One seal has to hold air in both directions on a piston in a 10 mm stainless bore. Pressure is 1.8 to 7 bar, with 10.5 bar at proof.

Its seat is 6.4 mm in diameter and 1.6 mm wide, between two flat metal faces of 9.6 mm diameter. The seat is open at one side during assembly, so the seal needn't stretch over anything.

Friction is the difficulty: at the lowest pressure the air pushes with only 14 N, and the piston must still start, also after standing overnight. Speed is up to 400 mm/s, in greased, filtered air at -10 to 60 °C. The seal mustn't roll over when the stroke reverses. Plan for 3,000 a year.

A plain O-ring could seal this, but it rolls when the motion reverses, and it has little room for grease. I mould a special section in nitrile: two 1 mm beads, one on the seat and one on the bore, joined by a 0.6 waist. The hollows on both sides of the waist hold grease.

Free, the ring is 10.2 outside and 6.1 inside, a section of 2.05 mm. The seat leaves 1.8, so the squeeze is 12%. That seals from both sides while keeping the push on the bore small; starting friction is to be tested.

Ribs near the inner bead make the section 1.4 wide in the 1.6 seat, and they keep it upright when the stroke turns. The mould parts beside the crowns of the beads, so no flash lies on a sealing line.

The part in FreeCAD (millimetres):

```python
"""Piston seal. Two-way seal, drawn free: two beads with a waist between them."""

import math

import FreeCAD as App
import Part
from FreeCAD import Vector

SEAL_D, SEAL_BORE, SEAL_BEAD, SEAL_WAIST = 10.2, 6.1, 1, 0.6  # free sizes; the section is held to 0.05, and squeezed 12%
SEAL_RIB_D, SEAL_RIB_H, SEAL_W = 7.4, 0.5, 1.4  # ribs keep the seal upright

inner, outer = (SEAL_BORE + SEAL_BEAD) / 2, (SEAL_D - SEAL_BEAD) / 2
bead_r = SEAL_BEAD / 2
rib_in, rib_out = (SEAL_RIB_D - SEAL_RIB_H) / 2, (SEAL_RIB_D + SEAL_RIB_H) / 2
rib_z = math.sqrt(bead_r**2 - (inner - rib_in) ** 2)  # where the rib leaves the inner bead
waist_x = outer - math.sqrt(bead_r**2 - (SEAL_WAIST / 2) ** 2)  # where the waist meets the outer bead

top = [
    Vector(rib_in, 0, rib_z),
    Vector(rib_in, 0, SEAL_W / 2),
    Vector(rib_out, 0, SEAL_W / 2),
    Vector(rib_out, 0, SEAL_WAIST / 2),
    Vector(waist_x, 0, SEAL_WAIST / 2),
]
bottom = [Vector(p.x, 0, -p.z) for p in reversed(top)]
outer_bead = Part.Arc(top[-1], Vector(outer + bead_r, 0, 0), bottom[0]).toShape()
inner_bead = Part.Arc(bottom[-1], Vector(inner - bead_r, 0, 0), top[0]).toShape()

profile = Part.Wire(
    Part.makePolygon(top).Edges + [outer_bead] + Part.makePolygon(bottom).Edges + [inner_bead]
)
seal = Part.Face(profile).revolve(Vector(0, 0, 0), Vector(0, 0, 1), 360)

result = seal
Part.show(result)
```
